- Supports the rear end of an oven's blower motor; the front end is bolted to the hot chamber.
- Datum: z up from the base's floor, y back from the motor's rear face.
- Motor: 3.1 kg, 5,600 rpm, axis at x 0, z 230.5, with two M6 threads in its rear face at x ±28.
- Base floor at z 0 and deck underside at z 378.5, both with 4.2 mm sheet screws at x ±40, y 10, which cut their thread in the stay.
- Free depth behind the motor: 20 mm.
- The chamber is 360 mm long, of stainless steel, fixed at its front. It heats by about 250 K and pushes the motor backwards.
- The wheel's unbalance shakes the motor sideways and up and down; that must be held.
- 1,500 a year, in warm cabinet air.

The stay has to be stiff in two directions and soft in the third. The chamber grows by 360 mm × 17 × 10⁻⁶ × 250 = 1.5 mm, and a rigid bracket would put that strain into the motor's mounts.

A flat upright sheet does both. It is 120 mm wide, 1.5 mm thick and spans the full 378.5 mm from base to deck. Fixed at both ends and held flat by the motor's 90 mm rear face, it resists with at most 91 N/mm, so the growth costs up to 140 N and about 136 MPa in the sheet. In its own plane its second moment of area is 6,400 times larger, and there it holds the shaking motor.

It is galvanised steel, laser-cut, with a 17 mm flange folded back at each end for the screws. The two motor holes are 9 mm for M6 bolts, so the stay can settle to the motor before it is tightened.

The model, in OpenSCAD:

```openscad
/* Motor stay, drawn in the oven's coordinates: the base's floor is at z 112, the motor's rear face at y 526. */

$fn = 96;

MID = 1.5; // sheet gauges
THICK = 2;
PILOT = 3.3;
BOTTOM = 110;
FLOOR = BOTTOM + THICK;
DECK = 492;
STAY_X = 60; // carries the far end of the blower motor
STAY_Y = 526;
CAVITY_Z = 230;
ROOF = 455;
BLOWER_Z = (CAVITY_Z + ROOF) / 2;

FLANGE = 17;
HEIGHT = DECK - MID - FLOOR;

eps = 0.01;

// rectangle with both corners at its left side rounded
module rounded_left(depth, height, r) {
    hull() {
        for (y = [r, height - r])
            translate([r, y]) circle(r = r);
        translate([r, 0]) square([depth - r, height]);
    }
}

// section in y and z
module section() {
    difference() {
        rounded_left(FLANGE, HEIGHT, 2 * MID);
        translate([MID, MID])
            rounded_left(FLANGE - MID + eps, HEIGHT - 2 * MID, MID);
    }
}

// stiff against the wheel's unbalance, it gives as the hot chamber grows
module stay() {
    difference() {
        translate([-STAY_X, STAY_Y, FLOOR])
            rotate([90, 0, 90])
                linear_extrude(height = 2 * STAY_X) section();

        // screws in foot and head
        for (x = [-40, 40])
            translate([x, STAY_Y + 10, FLOOR - eps])
                cylinder(d = PILOT, h = HEIGHT + 2 * eps);

        // motor bolts
        for (x = [-28, 28])
            translate([x, STAY_Y - eps, BLOWER_Z])
                rotate([-90, 0, 0])
                    cylinder(d = 9, h = MID + 2 * eps);
    }
}

stay();
```
